Between the end wheels of a small rubber-tracked machine, one wheel on each side carries the lower run of the track. Its axis is fixed 52 mm above the track's inner face, inside a beam with 110 mm between its walls. The track has two rows of guide lugs, 17 mm high, which lie between 13 and 26 mm on either side of the middle. It turns on two sealed 6204 bearings (47 outside, 14 wide) on a fixed axle, with their outer faces 96 mm apart. When the machine rocks over a kerb, this wheel carries 2.9 kN, in mud and grit. We need 300 a year.

The wheel must press on the track beside the lugs and leave the lugs alone. I turn it from solid C45: two rims of radius 52, each 19 wide, with a waist of radius 31 between them. The waist spans 58, so each lug row has 3 mm to the rim, and 21 mm of depth takes the 17 mm lugs with 4 to spare.

The bearings sit at the ends, straight under the rims, so the load goes through solid steel and not through the thinner waist. Each carries about 1.5 kN. The seats are 46.98 in diameter for a press fit on the 47 mm rings, and 14 deep. Between them the bore narrows to 41, which gives each outer ring a 3 mm shoulder.

That leaves 10.5 mm of wall at the waist. The width of 96 keeps 7 mm free on each side in the beam. The rims' outer edges are bevelled by 2.

The part in OpenSCAD (millimetres):

```openscad
// Roller.

$fn = 192;

ROLLER_R = 52;
BEAM_W = 120;
BEAM_T = 5;
SPACER_L = 7;
ROLLER_AXLE = BEAM_W - 2 * BEAM_T;
ROLLER_W = ROLLER_AXLE - 2 * SPACER_L;

// The same points below the middle, in reverse order.
function mirrored(half) = [for (i = [len(half) - 1 : -1 : 0]) [half[i][0], -half[i][1]]];

// The inside of a wheel, from the top down: a seat for a 6204 bearing at each end.
function bearing_bore(width) =
    let (half = [
        [24, width / 2],
        [23.49, width / 2 - 0.5],
        [23.49, width / 2 - 14],
        [20.5, width / 2 - 14]
    ])
    concat(half, mirrored(half));

// Its two rims run outside the track's guide lugs.
module roller() {
    half = [
        [31, 29],
        [ROLLER_R, 29],
        [ROLLER_R, ROLLER_W / 2 - 2],
        [ROLLER_R - 2, ROLLER_W / 2]
    ];
    rotate_extrude()
        polygon(concat(mirrored(half), half, bearing_bore(ROLLER_W)));
}

roller();
```
